At up to 4,950 rpm and 0.5 N m, a hollow shaft drives the gear of a robot joint while a slow cable tube, 13.6 mm across and swelling to 14.1 at the shaft's front end, passes through it, up to 0.3 mm off centre. From the shaft's rear end it carries an encoder hub of 20 mm bore (0 to 2.5 mm), ball bearings of 20 mm bore at 2.8 to 6.8 and 20.3 to 24.3, a bonded rotor of 22 mm bore at 7.3 to 15.3, a hard seal sleeve of 18 mm bore at 24.8 to 31.3 and a pressed gear cam of 17 mm bore from 31.3, which leaves room up to 35.7. The rotor and rear bearing go on from the rear, the rest of the front parts from the front, and low inertia matters in all 1,500 made each year.

The torque hardly loads the shaft. At the weakest seat, 17.05 mm outside and 15 inside, 0.5 N m gives about 1.3 MPa of shear. The cam's press fit loads it far more: its grip squeezes that 1 mm wall to about 200 MPa round the bore. So the shaft is aluminium 7075-T6, which yields only at about 500 MPa and keeps the inertia low, turned and anodised with the fits masked.

The diameters step down from the rotor seat both ways, so no part has to pass a seat larger than its own. A 24 mm collar, 1 mm wide, stops the rotor. The steps at both ends of the 21.96 mm length locate the two bearings.

Both journals and the seats of rotor, sleeve and cam are finished in one chucking, because any runout at the cam goes straight into the gear. The sleeve has 0.04 mm of grip and the cam 0.05. The rotor seat is 0.04 mm under size for adhesive.

The bore is 15 mm at the front and chamfered at its mouth, so it clears the swelling tube by about 0.5 mm, and still by about 0.2 mm when the tube lies fully off centre. It opens to 18 mm behind, where the larger seats allow it, and that saves more weight.

CAD program (build123d, mm):

```python
"""Motor shaft."""

from build123d import *

GLUE_PLAY = 0.04
EDGE, LEAD = 0.2, 0.3
CAM_HUB_Z = 46
CAM_BORE = 17
STACK = 8
STATOR_Z = 22
ROTOR_BORE = 22
SHAFT_BEARING, REAR_BEARING_Z, FRONT_BEARING_Z = (20, 27, 4), 17.5, 35  # 6704
SLEEVE_BORE = 18
SLEEVE_Z = 39.5
SLEEVE_GRIP = 0.04
SHAFT_Z, SHAFT_TOP_Z, SHAFT_BORE, SHAFT_HOLLOW, SHAFT_STEP_Z = 14.7, 50.3, 15, 18, 38.5
COLLAR_D, COLLAR_W, CAM_GRIP = 24, 1, 0.05


def chamfered(corners):
    """A closed outline from corners (r, z); a third number chamfers that corner."""
    points = []
    for k, (r, z, *size) in enumerate(corners):
        for other in (corners[k - 1], corners[(k + 1) % len(corners)]) if size else ():
            way = Vector(other[0] - r, other[1] - z).normalized() * size[0]
            points.append((r + way.X, z + way.Y))
        if not size:
            points.append((r, z))
    return points


def half_section(corners):
    with BuildSketch(Plane.XZ) as section:
        Polygon(*chamfered(corners), align=None)
    return section.sketch


JOURNAL_R, ROTOR_SEAT_R, CAM_SEAT_R = SHAFT_BEARING[0] / 2, (ROTOR_BORE - GLUE_PLAY) / 2, (CAM_BORE + CAM_GRIP) / 2
SLEEVE_SEAT_R = (SLEEVE_BORE + SLEEVE_GRIP) / 2
SHAFT_SECTION = [(r, z - SHAFT_Z, *edge) for r, z, *edge in (
    (SHAFT_HOLLOW / 2, SHAFT_Z, EDGE), (JOURNAL_R, SHAFT_Z, LEAD), (JOURNAL_R, REAR_BEARING_Z + SHAFT_BEARING[2]),
    (ROTOR_SEAT_R, REAR_BEARING_Z + SHAFT_BEARING[2], LEAD), (ROTOR_SEAT_R, STATOR_Z + STACK), (COLLAR_D / 2, STATOR_Z + STACK),
    (COLLAR_D / 2, STATOR_Z + STACK + COLLAR_W, EDGE), (ROTOR_SEAT_R, STATOR_Z + STACK + COLLAR_W), (ROTOR_SEAT_R, FRONT_BEARING_Z, EDGE),
    (JOURNAL_R, FRONT_BEARING_Z), (JOURNAL_R, SLEEVE_Z, LEAD), (SLEEVE_SEAT_R, SLEEVE_Z),
    (SLEEVE_SEAT_R, CAM_HUB_Z - LEAD, EDGE), (CAM_SEAT_R, CAM_HUB_Z - LEAD), (CAM_SEAT_R, SHAFT_TOP_Z, LEAD),
    (SHAFT_BORE / 2, SHAFT_TOP_Z, EDGE), (SHAFT_BORE / 2, SHAFT_STEP_Z), (SHAFT_HOLLOW / 2, SHAFT_STEP_Z - (SHAFT_HOLLOW - SHAFT_BORE) / 2))]

with BuildPart() as shaft:
    revolve(half_section(SHAFT_SECTION), Axis.Z)

result = shaft.part
```
